This cover closes the gear train in the left cheek of a robot's wrist. Datum: the tilt axis where it crosses the forearm's middle plane; heights are measured out from that plane.

The housing's joint face is at 50 mm, and the cheek may stand no higher than 68. Three gears lie under the cover with teeth from 54 to 61 mm: 32 mm across on the tilt axis, 54 mm across 41 mm behind it, and 38 mm across 85 mm behind. Shaft ends also reach 61. Under the last gear is a bearing flange, 52 mm across, with screw heads up to 56. Round the tilt axis a reducer 70 mm across stands up to 52 with its screw heads, and its middle, 53 mm across, up to 53.

Toward the forearm tube the wrist's skin gets narrower, and the cover has to follow it flush. The tube's end face is 132 mm behind the tilt axis. Grease inside, coolant outside. 1,200 a year.

The outside has to flow with the wrist housing, so the cover is cast to the same skin in A356. The joint face and the rooms are then milled.

Height is tight. The gears end at 61 mm, so the room over them goes to 62, and the crown at 67 leaves 5 mm of wall. At the rear the skin falls away, and a room of that depth over the whole 52 mm flange would cut the wall thin. So the room is stepped: 7 mm deep over flange and screw heads, and 12 mm only round the gears. A shallow 71 mm recess clears the reducer.

Five M3 screws, with 4 mm of metal under their heads, clamp the joint: two near the rear, two beside the gears and one in front. Four heads are sunk. The front one has too little room between the reducer's recess and the rounded edge: its seat opens through the skin, and the head stands out there by about 2 mm. Sealant closes the joint, which saves the width of a gasket groove.

The part in CadQuery (millimetres):

```python
"""Left cover. The origin lies 600 mm behind the brief's datum, on the forearm's axis; x runs forward to the tilt axis, and y outward."""

import math
import cadquery as cq

UPPER_ARM = 600
DRAFT = 1.5
CLEAR = {3: 3.4}
CHEEK_PINION, CHEEK_IDLER, CHEEK_WHEEL = 36, 52, 30  # teeth, of module 1


def polar(radius, angle, centre=(0, 0)):
    return centre[0] + radius * math.cos(math.radians(angle)), centre[1] + radius * math.sin(math.radians(angle))


def both(*points):
    """Each point and its mirror image across the first coordinate's axis."""
    return [(u, side * v, *rest) for u, v, *rest in points for side in ((1, -1) if v else (1,))]


def on_rim(circle, *angles):
    return [polar(circle[2], angle, circle) for angle in angles]


def arcs(circles):
    """A band stretched round circles (u, v, r): each circle that it touches, with the angles between which it does."""
    here, angle, found = max(circles, key=lambda c: polar(1, 0.7)[0] * c[0] + polar(1, 0.7)[1] * c[1] + c[2]), 0.7, []
    while True:
        turns = [((math.degrees(math.atan2(c[1] - here[1], c[0] - here[0]) - math.acos((here[2] - c[2]) / far)) - angle - 1e-7) % 360 + 1e-7, c)
                 for c in circles if (far := math.dist(c[:2], here[:2])) > abs(here[2] - c[2])]
        turn, after = min(turns)
        if angle + turn > 360.7:
            return [(here, angle - 360, found[0][2])] + found[1:]
        found.append((here, angle, angle + turn))
        here, angle = after, angle + turn


def outline(workplane, circles):
    """The closed wire of that band."""
    bends = arcs(circles)
    first, start, _ = bends[0]
    wire = workplane.moveTo(*on_rim(first, start)[0])
    for i, (c, a, b) in enumerate(bends):
        if i:
            wire = wire.lineTo(*on_rim(c, a)[0])
        wire = wire.threePointArc(*on_rim(c, (a + b) / 2, b))
    return wire.close()


WRIST_X = 468
CHEEK_FACE, WRIST_HALF, CHEEK_DEPTH = 50, 67, 12  # the covers' joint and crown; the depth of a gear room
CHEEK_IDLER_X = UPPER_ARM - (CHEEK_IDLER + CHEEK_WHEEL) / 2
CROSS_X = CHEEK_IDLER_X - (CHEEK_PINION + CHEEK_IDLER) / 2
FORK_R = 46
WRIST_ROOT, WRIST_FORK = (60, 60, 59), (WRIST_HALF, FORK_R, 25)  # half width, half height, corner radius
WRIST_FLOW, WRIST_CROWN, COVER_GAP = (42, 66, 84), 2, 0.5  # the lengths over which each of these changes; degrees; behind the covers
CHEEK_ROOM = [(CROSS_X, 0, 27), (CHEEK_IDLER_X, 0, 28), (UPPER_ARM, 0, 27.5)]
CHEEK_STEP, CHEEK_WELL = 7, [(CROSS_X, 0, 20), *CHEEK_ROOM[1:]]
SIDE_SCREWS = both((490, 24), (570, 34), (UPPER_ARM + 39.3, 0))
BEND_D = 70
SIDE_COVER = both((WRIST_X + COVER_GAP + 12, 22, 12), (UPPER_ARM, 0, 66))  # this outline rounds the rear corners, and blunts the edge there


def wrist_corners(x):
    """The circles at the crown and at the outer corner of the wrist's section."""
    wide, high, r = (root + (fork - root) * math.sin(min(1, max(0, x - WRIST_X) / flow) * math.pi / 2) ** 2 for root, fork, flow in zip(WRIST_ROOT, WRIST_FORK, WRIST_FLOW))
    corner = high - r - (wide - r) * math.tan(math.radians(WRIST_CROWN))
    return (0, high - r, r), (wide - r, corner, r)


def wrist_section(x):
    crown, (u, v, r) = wrist_corners(x)
    return outline(cq.Workplane("YZ", origin=(x, 0, 0)), both((-u, v, r), crown, (u, v, r))).val()


def wrist_skin():
    body = cq.Workplane(obj=cq.Solid.makeLoft([wrist_section(x) for x in range(WRIST_X - 12, UPPER_ARM + 1, 12)]))
    # the round end about the tilt axis, on the outer side
    crown, corner = wrist_corners(UPPER_ARM)
    slope = 90 - WRIST_CROWN
    end = (
        cq.Workplane("YZ", origin=(UPPER_ARM, 0, 0))
        .lineTo(WRIST_HALF, 0)
        .lineTo(*on_rim(corner, 0)[0])
        .threePointArc(*on_rim(corner, slope / 2, slope))
        .lineTo(*on_rim(crown, slope)[0])
        .threePointArc(*on_rim(crown, (slope + 90) / 2, 90))
        .close()
        .revolve(180, (0, 0), (1, 0))
    )
    return body.union(end)


def side_cover_casting():
    base = cq.Plane(origin=(0, CHEEK_FACE - 2, 0), xDir=(1, 0, 0), normal=(0, 1, 0))
    return wrist_skin().intersect(outline(cq.Workplane(base), SIDE_COVER).extrude(WRIST_HALF + 2 - (CHEEK_FACE - 2), taper=DRAFT))


def inside(level):
    """A workplane at that y, which looks toward the joint."""
    return cq.Workplane("XZ", origin=(0, level, 0))


joint_face = inside(CHEEK_FACE).center((WRIST_X + UPPER_ARM + FORK_R) / 2, 0).rect(186, 2 * FORK_R + 4).extrude(2.5)
gear_room = outline(inside(CHEEK_FACE + CHEEK_STEP), CHEEK_ROOM).extrude(CHEEK_STEP + 0.5)
gear_well = outline(inside(CHEEK_FACE + CHEEK_DEPTH), CHEEK_WELL).extrude(CHEEK_DEPTH - CHEEK_STEP + 0.5)
reducer_room = inside(CHEEK_FACE).pushPoints([(UPPER_ARM, 0)]).circle((BEND_D + 1) / 2).extrude(-3)
screw_seats = inside(CHEEK_FACE + 4).pushPoints(SIDE_SCREWS).circle(6 / 2).extrude(-13)
screws = inside(CHEEK_FACE + 4).pushPoints(SIDE_SCREWS).circle(CLEAR[3] / 2).extrude(5)

result = (
    side_cover_casting()
    .cut(joint_face)
    .cut(gear_room)
    .cut(gear_well)
    .cut(reducer_room)
    .cut(screw_seats)
    .cut(screws)
)
```
